This housing tops a motor-driven capacitor. It holds the lead screw's thrust, stops the nut at the top and senses home. Heights are from its seat.

- Below: a guide spigot, 20.97 mm across and 2.5 mm high, and four M3 threads on a 41 mm circle, at 45° to the flag. Housing and guide are shifted up to 0.3 mm together, then clamped.
- Nut: 20 mm across, from 2.5 to 8.5 mm; it rises 20.5 mm and must stop there. It carries a flag 1.5 mm thick that reaches 14 mm from the axis and spans 5 to 8.5 mm.
- Screw: a 5.97 mm journal and a 6 × 14 × 5 mm thrust bearing, whose top is at 39 mm. Pull 190 N, or 480 N if the motor stalls at the upper stop.
- Two plastic fibres, 2.2 mm over the jacket with a 1 mm core, face each other across the flag. They must go dark in the last 0.7 mm before the nut's lowest point. Their lead is tied to the housing.

A 53 mm bore surrounds the lowest 10.4 mm, and higher up all passes a 50 mm opening. 125 °C; 2,000 a year.

Journal and bearing seat must share one axis, so the housing is turned from 6061 bar with both in one chucking. The body is 30 mm across with a 21 mm bore, which slips over the guide's spigot and clears the nut. The bore ends at 29 mm, and that roof is the nut's upper stop. It is 5 mm thick, with a 6.05 mm journal hole. The bearing sits above in a 14.02 mm recess. That is a slip fit with adhesive, since aluminium outgrows steel when warm and a press fit would let go.

The flange is 48 mm across, and its 3.6 mm holes allow the 0.3 mm shift. A 2.5 mm slot leaves the flag 0.5 mm each side, and stops short of the flange's edge, so the flange stays a closed ring.

The beam crosses at 6.2 mm height, 12.3 mm from the axis, so the flag covers the whole core from 0.7 mm down. Each fibre ends on a step behind a 1.2 mm light hole. A shallow groove holds the tie. The finish is red anodising.

The model, in OpenSCAD:

```openscad
// Cap.

$fn = 96;

EDGE = 0.3;  // the flag's slot keeps its full width this far past the roof, and its way in runs this far into that width
STROKE = 20.5;
SPIGOT_H = 2.5;
NUT_H = 6;
FLAG_H = 3.5;
CAP_D = 30;
CAP_H = 39;
CAP_TOP_D = 25.5;
CAP_BEVEL = 4.5;
GROOVE_D = 29.4;
GROOVE_W = 4;
GROOVE_UP = 31.5;
CAP_BORE = 21;
CAP_HOLE = 6.05;  // the lead screw's journal runs greased in the roof
FLANGE_D = 48;
FLANGE_T = 3.5;
FIX_CIRCLE = 41;
FIXINGS = 4;
FIX_HOLE = 3.6;
SLOT_W = 2.5;
SLOT_Y = 10.2;
BEAM_Y = 12.3;
BEAM_OVER = 1.2;  // the flag darkens the 1 mm beam from 1.7 to 0.7 mm above the nut's lowest point
BEAM_D = 1.2;
FIBRE_X = 2;  // the fibres end on a step behind the slot's walls
NOTCH_X = 5.5;
NOTCH_Y = 10.5;
NOTCH_H = 4;
BEARING_H = 5;
BEARING_SEAT = 14.02;  // a slip fit, as a press fit would let go in the warm cap
FIBRE_SEAT = 2.3;
BEAM_UP = SPIGOT_H + NUT_H - FLAG_H + BEAM_OVER;
ROOF_UP = SPIGOT_H + NUT_H + STROKE;
eps = 0.01;

module bore(d, z0, z1) {
    translate([0, 0, z0]) cylinder(d = d, h = z1 - z0);
}

// A slot between the centres of its two round ends.
module slot(a, b, w) {
    hull() {
        translate(a) circle(d = w);
        translate(b) circle(d = w);
    }
}

// Cuts an XZ profile through the wall, from y outwards.
module cut_wall(y) {
    translate([0, y + CAP_D, 0]) rotate([90, 0, 0])
        linear_extrude(CAP_D) children();
}

module body() {
    rotate_extrude() polygon([
        [0, 0],
        [FLANGE_D / 2, 0],
        [FLANGE_D / 2, FLANGE_T],
        [CAP_D / 2, FLANGE_T],
        [CAP_D / 2, GROOVE_UP - GROOVE_W / 2],  // the tie's groove
        [GROOVE_D / 2, GROOVE_UP - GROOVE_W / 2],
        [GROOVE_D / 2, GROOVE_UP + GROOVE_W / 2],
        [CAP_D / 2, GROOVE_UP + GROOVE_W / 2],
        [CAP_D / 2, CAP_H - CAP_BEVEL],
        [CAP_TOP_D / 2, CAP_H],
        [0, CAP_H]
    ]);
}

module cap() {
    difference() {
        body();

        bore(CAP_BORE, -eps, ROOF_UP);
        bore(CAP_HOLE, ROOF_UP - eps, CAP_H + eps);
        bore(BEARING_SEAT, CAP_H - BEARING_H, CAP_H + eps);

        for (i = [0 : FIXINGS - 1])
            rotate([0, 0, (i + 0.5) * 360 / FIXINGS])
                translate([FIX_CIRCLE / 2, 0, 0])
                    bore(FIX_HOLE, -eps, FLANGE_T + eps);

        // the flag's way in; the flange stays a closed ring
        translate([0, 0, -eps])
            linear_extrude(BEAM_UP + EDGE + eps)
                slot([0, SLOT_Y], [0, CAP_D / 2], SLOT_W);

        // the flag's slot
        cut_wall(SLOT_Y)
            slot([0, BEAM_UP], [0, ROOF_UP + EDGE], SLOT_W);

        // notches where the fibres enter and are potted
        for (side = [1, -1])
            cut_wall(NOTCH_Y)
                slot([side * CAP_D / 2, BEAM_UP],
                     [side * (NOTCH_X + NOTCH_H / 2), BEAM_UP], NOTCH_H);

        for (turn = [90, -90])
            translate([0, BEAM_Y, BEAM_UP]) rotate([0, turn, 0]) {
                bore(BEAM_D, 0, FIBRE_X + eps);
                bore(FIBRE_SEAT, FIBRE_X, CAP_D / 2);
            }
    }
}

cap();
```
